Closes one side of a worm gearbox on a wet, gritty hull crawler and carries the axle's bearing.

Take the housing's side face as zero, outward positive. The housing has a 116 mm bore with a 1 mm chamfer, and six M5 threads on a 128 mm circle. The ball bearing is 55 mm outside and 13 mm wide, from -6 to +7. A 30 x 47 x 7 mm shaft seal goes outside it. The wheel's hub turns with its face at +17 and is 42 mm across there. A side plate's edge passes 71 mm from the axis.

Worst loads come when one wheel carries the whole magnet at a plate's edge and the drive gives its peak: 8.7 kN from the magnet and, at right angles to it, 9.5 kN from worm gear and tyre, together 12.9 kN across the axle at this bearing. The worm gear pushes 3 kN along it. Grease must stay in and water out at IP66. Quantity: 600 a year.

Bearing, seal and spigot must share one axis, so this is a turned part, with those three diameters kept true to each other. 6061 matches the heat growth of an aluminium housing.

The spigot is 115.94 mm across and 8 mm deep, with an O-ring groove of 112 mm floor diameter, beyond the housing's chamfer. The bearing's 55 mm seat ends in a shoulder 0.15 mm beyond the bearing, so the screws never squeeze it. The load gives 12,900 / (55 x 13) = 18 MPa in the seat. Behind the shoulder a 47 mm bore takes the seal, in a nose that stops 1 mm short of the turning hub.

The flange is 6 mm thick and 139 mm across, which clears the side plate by 1.5 mm. Its web lies round the bearing, so little bending reaches the spigot. That lets me cut an 8 mm deep ring from the inside, between 68 and 104 mm, and leave 4 mm under the O-ring groove.

The model, in build123d:

```python
"""Bearing cap. z runs outward from the spigot's inner end; the housing's side face lies at z = 8."""

from math import cos, radians, sin
from build123d import *

CLEAR = {3: 3.4, 4: 4.5, 5: 5.5, 6: 6.6, 8: 9}
GEAR_ROOM_D = 116
CAP_D = 139
CAP_PCD = 128
CAP_RING = 112
ON_Z = (Align.CENTER, Align.CENTER, Align.MIN)
UP = (0, 0, 1)
RIGHT = (1, 0, 0)
BACK = (0, 1, 0)


def at(point, way=UP, x=None):
    """A place whose z axis points along way."""
    return Plane(point, x_dir=x or (BACK if way[0] else RIGHT), z_dir=way).location


def ring_of(radius, count, z=0, start=0):
    return [(radius * cos(radians(start + 360 * k / count)), radius * sin(radians(start + 360 * k / count)), z) for k in range(count)]


def drill(points, way, d, depth):
    with Locations(*[at(p, way) for p in points]):
        Cylinder(d / 2, depth, align=ON_Z, mode=Mode.SUBTRACT)


def outline(points, plane=Plane.XY, radius=0):
    with BuildSketch(plane) as sketch:
        with BuildLine():
            Polyline(*points, close=True)
        make_face()
        if radius:
            fillet(sketch.vertices(), radius)
    return sketch.sketch


def turn(section, mode=Mode.ADD):
    """Revolves a half section of (diameter, z) about z."""
    revolve(outline([(d / 2, z) for d, z in section], Plane.XZ), Axis.Z, mode=mode)


def turned(section):
    with BuildPart() as part:
        turn(section)
    return part.part


def sleeve(bore, outside, length):
    return turned([(bore, 0), (outside, 0), (outside, length), (bore, length)])


CAP_SCREWS = ring_of(CAP_PCD / 2, 6, start=30)
CAP_SECTION = [(56, 0), (GEAR_ROOM_D - 1.06, 0), (GEAR_ROOM_D - 0.06, 0.5), (GEAR_ROOM_D - 0.06, 2.4), (CAP_RING, 2.4), (CAP_RING, 5.7), (GEAR_ROOM_D - 0.06, 5.7), (GEAR_ROOM_D - 0.06, 8), (CAP_D, 8),
               (CAP_D, 13.5), (CAP_D - 1, 14), (72, 14), (68, 24), (48, 24), (47, 23.5), (47, 15.15), (55, 15.15), (55, 0.5)]
CAP_RELIEF = (68, 104, 8)

with BuildPart() as cap:
    turn(CAP_SECTION)
    add(sleeve(*CAP_RELIEF), mode=Mode.SUBTRACT)
    drill(CAP_SCREWS, UP, CLEAR[5], 14)

result = cap.part
```
